Two small ball bearings sit side by side on an encoder's spindle. When the second bearing and the disc hub behind it are pressed on, the force must reach the spindle's shoulder without going through the balls. This piece passes it from one inner ring to the other.
- Spindle: 8.004 diameter.
- The bearings' facing sides are 3 mm apart.
- The inner rings are about 10.5 across at their faces.
- A spring of 12.4 bore stands still round it, while this piece turns at 3000 rpm.
- Press force: about 1,500 N.
- Any tilt between its ends tilts the bearings.
- 20,000 a year.

It is a plain ring, 3 mm long, and what counts is that its ends are parallel. It is drilled and parted from bright 303 bar, then both faces are ground.

The bore is 8.1 mm, so it slides over the spindle and lets the bearings alone decide the line. The outside is 10 mm: inside the inner rings' faces, so it cannot touch shields or outer rings, and 1.2 mm clear of the spring all round.

The section is 27 mm², and 1,500 N makes 56 MPa in it, well below the steel's yield. Stainless needs no plating, which would spoil the ground length.

The model, in CadQuery:

```python
"""Bearing spacer. Between the inner rings: it takes the presses' force past the balls."""

import cadquery as cq

SPACER_L = 3
SPACER_BORE = 8.1
ABUTMENT_D = 10

result = (
    cq.Workplane("XY")
    .circle(ABUTMENT_D / 2)
    .circle(SPACER_BORE / 2)
    .extrude(SPACER_L)
)
```
